A plastic bezel sits in an opening of a thin steel cover and is fastened from behind at four bosses. This part ties one boss to the cover, and should take up tolerances so that the bezel never rattles.

Take the boss's end face as datum, with its axis as origin. The boss is 6 mm across there, with a pilot hole for a 2.9 mm tapping screw whose head is 5.5 mm. The opening's edge runs 4 mm outboard of the axis. Beyond it, the cover's inner face lies forward of the datum: 6.1 mm at the edge, 5.1 mm at 16 mm outboard.

Each clamp must press on the cover with at least 10 N once its screw is tight. It works indoors in a warm case. Four go into each unit, so 12,000 a year.

A leaf spring keeps pressing in spite of tolerances. I use hard 301 strip, 0.5 mm thick and 10 mm wide, pierced and bent in a progressive die, which 12,000 a year justifies.

The piece is an L. A flat of 20.5 mm lies on the boss, with 4.5 mm behind the screw and 16 mm outboard. At the outboard end a leg turns forward to the cover, with an inner bend of R3. The leg reaches 5.81 mm and the cover lies at 5.1, so tightening the screw bends the leaf by 0.7 mm.

The free length from the screw head's edge is 13 mm. The force is 3 x 190,000 x 0.104 x 0.7 / 13³ = 19 N. The stress at the head's edge is 19 x 13 x 6 / (10 x 0.5²) = 590 MPa, within hard 301.

The bent leg and the moulded boss can each be 0.1 mm out. With both errors against it, the clamp keeps 0.5 mm of bend and 13 N. With both the other way it is 24 N and 760 MPa, which hard 301 still bears. A leg 0.25 mm shorter would give 12 N when true, but only 7 N with both errors against it. The first clamps must be measured, to show that the die holds the leg to 0.1 mm. The screw hole is 3.4 mm.

CAD program (OpenSCAD, mm):

```openscad
// Bezel clamp.

$fn = 96;

COVER_T = 0.8;
BOW_R = 750;
CLEAR_M3 = 3.4;
BOSS_X = 52;
CLAMP_SEAT = -9;
CLAMP_T = 0.5;
CLAMP_W = 10;
CLAMP_HEEL = 4.5;
CLAMP_REACH = 16;
CLAMP_R = 3;
CLAMP_PRELOAD = 0.7;  // the cover bends each leaf back so far, for 19 N

CLAMP_TOE = sqrt(pow(BOW_R - COVER_T, 2) - pow(BOSS_X + CLAMP_REACH, 2)) - BOW_R + CLAMP_PRELOAD;  // as bent, before it bears on the cover

eps = 0.1;

function arc(centre, radius, from, to, steps = $fn / 4) =
    [for (i = [0:steps])
        let (angle = from + (to - from) * i / steps)
        centre + radius * [cos(angle), sin(angle)]];

// The section of the bent sheet, with its seat on y = 0.
module clamp_section() {
    bend = [CLAMP_REACH - CLAMP_T - CLAMP_R, CLAMP_R];
    top = CLAMP_TOE - CLAMP_SEAT;

    polygon(concat(
        [[-CLAMP_HEEL, -CLAMP_T]],
        arc(bend, CLAMP_R + CLAMP_T, -90, 0),
        [[CLAMP_REACH, top], [CLAMP_REACH - CLAMP_T, top]],
        arc(bend, CLAMP_R, 0, -90),
        [[-CLAMP_HEEL, 0]]
    ));
}

module clamp() {
    difference() {
        rotate([90, 0, 0])
            linear_extrude(height = CLAMP_W, center = true)
                clamp_section();
        translate([0, 0, -CLAMP_T - eps])
            cylinder(h = CLAMP_T + 2 * eps, d = CLEAR_M3);
    }
}

clamp();
```
